Users of an air-driven glove switch each digit on or off by hand with a quarter turn, and this is the turning part, lever included; 100,000 a year. It works in an ABS barrel of 5.0 mm bore from y = -7.1 to 5.0 mm, crossed at y = 0 by a 1.4 mm air way that carries -40 to 100 kPa, and a fixed dial on the front, with its face at y = -8.3, a 5.4 mm hole for the shaft and a rim 1.6 mm high, 11 mm across and 6.8 mm inside, has a quarter gap that reaches 1.03 mm past the axis on both sides and whose ends can serve as stops. Bought O-rings of 2.5 x 1.5 mm, a rubber button 2.9 mm across and 1.6 mm high and a 3.2 mm E-clip behind the barrel are available, and the next valve stands 13 mm to the side.

Turning dry plastic in an ABS barrel calls for a slippery partner, so the plug is acetal. Moulding makes shaft and lever in one piece, parted through the axis, with a pin for the cross bore.

The shaft is 4.8 mm across, with 0.1 mm of play all round. Grooves at y = ±3.2 have a 2.63 mm root. They leave 1.19 mm for a 1.5 mm cord, a squeeze of about a fifth, and seal both ends of the barrel.

A 1.4 mm bore lines up with the air way when open. A quarter turn away, a 3.3 mm pocket holds the rubber button 0.35 mm proud of the barrel's radius, so it presses over the port when shut.

The lever reaches 9.5 mm and clears the next plug by 0.4 mm. A 2 mm wide lug under it meets the dial's stops. A slot cores the thick hub, and a groove takes the clip.

The part in CadQuery (millimetres):

```python
"""Valve plug. Two O-rings seal it to the room. A quarter turn brings the seal in its flank over a port."""

import math
import cadquery as cq

AIR_BORE = 1.4
BARREL_FRONT = -7.1
BARREL_BACK = 5
PLUG_D = 4.8
SEAL_Y = 3.2
SEAL_ROOT = 2.63
SEAL_W = 1.9
PORT_SEAL_X = 1.25
PORT_POCKET = 3.3
CLIP_D, CLIP_Y = 3.2, BARREL_BACK + 0.15
DIAL_D = 11
DIAL_T = 1.2
DIAL_RIM = 1.6
LEVER_HUB, LEVER_TIP, LEVER_L, LEVER_T, LUG_W = 5.6, 3.6, 9.5, 2.4, 2
DIAL_FACE = BARREL_FRONT - DIAL_T


def brick(x0, x1, y0, y1, z0, z1):
    return cq.Workplane("XY").box(x1 - x0, y1 - y0, z1 - z0, centered=False).translate((x0, y0, z0))


r, face, under = PLUG_D / 2, DIAL_FACE - 0.1, DIAL_FACE - DIAL_RIM - 0.2
profile = [(0, under - 1), (2.2, under - 1), (2.2, under), (3.1, under), (3.1, face), (r, face)]
for y in (-SEAL_Y, SEAL_Y):
    profile += [(r, y - SEAL_W / 2), (SEAL_ROOT / 2, y - SEAL_W / 2), (SEAL_ROOT / 2, y + SEAL_W / 2), (r, y + SEAL_W / 2)]
groove = CLIP_Y - 0.1
profile += [(r, groove), (CLIP_D / 2, groove), (CLIP_D / 2, groove + 0.75), (2.2, groove + 0.75), (2.2, groove + 1.5), (1.8, groove + 1.9), (0, groove + 1.9)]
plug = cq.Workplane("XY").polyline(profile).close().revolve(360, (0, 0, 0), (0, 1, 0))

slant = math.asin((LEVER_HUB - LEVER_TIP) / (2 * LEVER_L - LEVER_TIP))
(tip_x, tip_z), (hub_x, hub_z) = [
    (d / 2 * math.cos(slant), z - d / 2 * math.sin(slant))
    for d, z in ((LEVER_TIP, LEVER_TIP / 2 - LEVER_L), (LEVER_HUB, 0))
]
lever = (
    cq.Workplane("XZ", origin=(0, under, 0))
    .moveTo(tip_x, tip_z)
    .lineTo(hub_x, hub_z)
    .threePointArc((0, LEVER_HUB / 2), (-hub_x, hub_z))
    .lineTo(-tip_x, tip_z)
    .threePointArc((0, -LEVER_L), (tip_x, tip_z))
    .close()
    .extrude(LEVER_T)
    .faces("<Y")
    .edges()
    .fillet(1)
)

pocket = PORT_POCKET / 2
result = (
    lever.union(plug)
    .union(brick(-LUG_W / 2, LUG_W / 2, under - 0.5, face, -DIAL_D / 2, 0))
    .cut(brick(PORT_SEAL_X, PLUG_D, -pocket, pocket, -pocket, pocket))
    .cut(cq.Workplane("XY").circle(AIR_BORE / 2).extrude(PLUG_D, both=True))
    .cut(brick(-PLUG_D, PLUG_D, under + 0.2, -SEAL_Y - 2.2, -0.6, 0.6))  # cores the hub inside the dial
)
```
